A rubber blade 4 mm thick and 60 tall is held against the curved back of a floor scrubber's squeegee housing by this part, which must press it evenly and let the user change it by hand. The blade's outer face has a radius of 618 mm, the housing behind it spans 45° to each side of the middle and 28 to 61 mm above the floor, and six M6 hand screws pass through at 50 high, at 7°, 21° and 35° to each side. At the middle it also carries the 3 mm thick lug of a support wheel, which meets it from 28 to 56 high and pushes up with about 50 N, 36 mm further back; dirty, alkaline water runs over it, and 2,000 are made a year.

The screws stand about 150 mm apart, so the part has to spread their pressure over the rubber between them. A strip 35 tall does this, from 24 to 59 above the floor. Its lower edge is 4 mm below the housing's and leaves the rest of the blade free to bend.

Stainless 304 stands the dirty water without a coating that the screws would scrape off, and the wheel's lug can be welded to it. The strip is laser cut flat from 1.9 mm sheet, with 6.6 mm holes, and then rolled to the blade's 618 radius. It covers the housing's full 45° to each side.

The wheel twists it with 50 × 36 = 1,800 N·mm, half toward each side. The shear stress is 3 × 900 / (35 × 1.9²) = 21 MPa, far below what the steel takes.

CAD program (CadQuery, mm):

```python
"""Rear strap."""

import cadquery as cq

STRAP = 1.9
REAR_X = 480
REAR_R = 614
REAR_BLADE = 4
STRAP_Z = (24, 59)
THUMB_Z = 50
REAR_PITCH = 14
REAR_ARC = (45, 49)

centre = REAR_X
radius = REAR_R + REAR_BLADE
t = STRAP
heights = STRAP_Z
half = REAR_ARC[0]
axis = ((centre, 0, 0), (centre, 0, 1))

p = (
    cq.Workplane("XZ", origin=(centre, 0, 0))
    .moveTo(radius, heights[0])
    .rect(t, heights[1] - heights[0], centered=False)
    .revolve(2 * half, (0, 0, 0), (0, 1, 0))
    .rotate(*axis, -half)
)

rod = cq.Workplane("YZ", origin=(centre + REAR_R - 1, 0, THUMB_Z)).circle(6.6 / 2).extrude(10)
for k in range(6):
    p = p.cut(rod.rotate(*axis, (k - 2.5) * REAR_PITCH))

result = p
```
